- Carries the battery and the removable shell of a palm-sized maze robot. Five a year.
- Datum: centre plane, rear edge of the circuit board, level of the two drive bracket tops. Sizes run forward, sideways, up.
- Brackets: tops 24 to 30.5 sideways; M2 threads 20 and 44 forward, ±27.25.
- Board: top 19.9 below; 2.2 mm holes 4.3 forward, ±33, screwed from above. Rear tyres begin 7.5 forward.
- Battery: 17 long, 45 wide, 12 high, 17 g, front face 22.5 forward; leads leave forward, 10 above its underside. An 8 mm strap goes round it.
- Shell: slides 8 forward into place. Two ledges, 1.6 thick, undersides 2 up, inner edges ±33, front ends 46 forward. Its side walls stand at ±36.7 inside and narrow from 45 forward. Its rear wall meets the datum edge, with M2 screws at ±26.3, 7.5 up.
- A wall crash throws the battery forward with 38 N; reversing into walls pushes it back.

The crash load shapes this part. The battery lies in a pocket with 0.3 mm of play. The pocket's front wall is 2 mm thick and 8 mm high, above the battery's middle, and ties into both side fences. It is open in the middle for the strap, and the leads pass over it. Two back stops take reversing knocks.

I print it in PETG, standing on its rear face. The two legs to the board then lie along the layers, and the holes for the shell's M2 heat-set inserts are upright. Only the front wall needs support.

The tray is 2 mm thick, so that the shell's ledges rest on it. Two hooks reach over the ledges with 0.3 mm of play, and their backs run out at 45 degrees so that they print unsupported. The tray narrows to 29.8 mm a side at the rear, so a key reaches the foot screws at 33 mm. The feet end 6.6 mm forward, clear of the tyres.

CAD program (build123d, mm):

```python
"""Cradle. Battery tray with its pocket, shell posts, shell hooks and two rear legs. The origin is the middle of the tray's lower rear edge, and forward is -x.
The places listed first count from the floor amid the wheels, 32 ahead of this origin and 27.5 below it."""

from build123d import *

board_rear = 32
board_t = 1.6
board_z = 6
deck = board_z + board_t
m2_print_hole = 2.4
shell_z = 27.5
ledge_front = -14
ledge_y = 33
ledge_t = 1.6
bracket_in = 24
top_screw_x = 12
top_screw_y = 27.25
lug_h = 3.2
tray_t, tray_front, tray_half, tray_waist, tray_taper = 2, -15.5, 35.7, 29.8, (17, 23.5)
battery_x, battery_size = 9.5, (17, 45, 12)
battery_play, fence_t, fence_lead_in = 0.3, 1.6, 0.6
fence_h, front_wall_t, back_stop_w = 8, 2, 5  # the front wall rises past the pack's middle and takes its load in a crash; the strap only holds it down
fence_y = battery_size[1] / 2 + battery_play
post_y = 26.3
post_z = 35
post_d = 7
post_l = 7
insert_d = 3
hook_l = 5
hook_t = 2
hook_reach = 2.3
hook_play = 0.3
strap_w, strap_t, strap_play = 8, 1, 0.5
leg_t, leg_rib_y = 2, 28.2
foot_screw, foot_l = (27.7, 33), 6.6
sides = (-1, 1)  # left, right
tray_screws = [(x * top_screw_x, side * top_screw_y) for side in sides for x in sides]
foot_screws = [(foot_screw[0], side * foot_screw[1]) for side in sides]

drop, up = shell_z - deck, post_z - shell_z
front, bay = tray_front - board_rear, battery_x - board_rear
wide, narrow = (x - board_rear for x in tray_taper)
hook, stem_y, lip_z = ledge_front - board_rear, ledge_y - hook_play, tray_t + ledge_t + hook_play
run_out = hook + hook_l + hook_reach
pocket_front, pocket_rear = bay - battery_play, bay + battery_size[0] + battery_play
wall, strap_y, stop_y = pocket_front - front_wall_t, strap_w / 2 + strap_play, fence_y - back_stop_w
with BuildPart() as cradle:
    with BuildSketch():
        Polygon((0, 0), (0, tray_waist), (narrow, tray_waist), (wide, tray_half), (front, tray_half), (front, bracket_in),
                (wall, bracket_in), (wall, strap_y), (bay, strap_y), (bay, 0), align=None)
    extrude(amount=tray_t)
    # Back stop, side fence and front wall, which is open in the middle for the strap
    with BuildSketch(Plane.XY.offset(tray_t)):
        Polygon((0, stop_y), (0, fence_y + fence_t), (wall, fence_y + fence_t), (wall, strap_y), (pocket_front, strap_y),
                (pocket_front, fence_y), (pocket_rear, fence_y), (pocket_rear, stop_y), align=None)
    extrude(amount=fence_h)
    rim = cradle.edges().group_by(Axis.Z)[-1]
    chamfer(rim.filter_by_position(Axis.X, pocket_front - 0.01, pocket_rear + 0.01).filter_by_position(Axis.Y, 0, fence_y + 0.01), fence_lead_in)
    with BuildSketch(Plane.YZ):
        with Locations((post_y, up)):
            Circle(post_d / 2)
            Rectangle(post_d, up, align=(Align.CENTER, Align.MAX))
    extrude(amount=-post_l)
    # The hook's stem and lip run out at 45 degrees toward the rear, so that they print without support
    with BuildSketch(Plane.XZ.offset(-stem_y)):
        Polygon((hook, tray_t), (run_out + lip_z + hook_t - tray_t, tray_t), (run_out, lip_z + hook_t), (hook, lip_z + hook_t), align=None)
    extrude(amount=hook_t)
    with BuildSketch(Plane.XY.offset(lip_z)):
        Polygon((hook, stem_y), (run_out, stem_y), (hook + hook_l, stem_y + hook_reach), (hook, stem_y + hook_reach), align=None)
    extrude(amount=hook_t)
    with Locations((0, leg_rib_y, -drop)):
        corner = (Align.MAX, Align.MIN, Align.MIN)
        Box(leg_t, tray_half - leg_rib_y, drop + tray_t, align=corner)
        Box(foot_l, tray_waist - leg_rib_y, drop, align=corner)
        Box(foot_l, tray_half - leg_rib_y, lug_h, align=corner)
    mirror(about=Plane.XZ)
    chamfer(cradle.edges().filter_by(Axis.Z).group_by(Axis.X)[0], 1)
    with Locations((bay + battery_size[0], 0, 0)):
        Box(strap_t + 0.6, 2 * strap_y, tray_t, align=(Align.MIN, Align.CENTER, Align.MIN), mode=Mode.SUBTRACT)
    with Locations(*[(x - board_rear, y, tray_t) for x, y in tray_screws]):
        Hole(m2_print_hole / 2, tray_t)
    with Locations(*[(x - board_rear, y, lug_h - drop) for x, y in foot_screws]):
        Hole(m2_print_hole / 2, lug_h)
    with Locations(Plane.YZ), Locations(*[(side * post_y, up) for side in sides]):
        Hole(insert_d / 2, post_l)

result = cradle.part
```
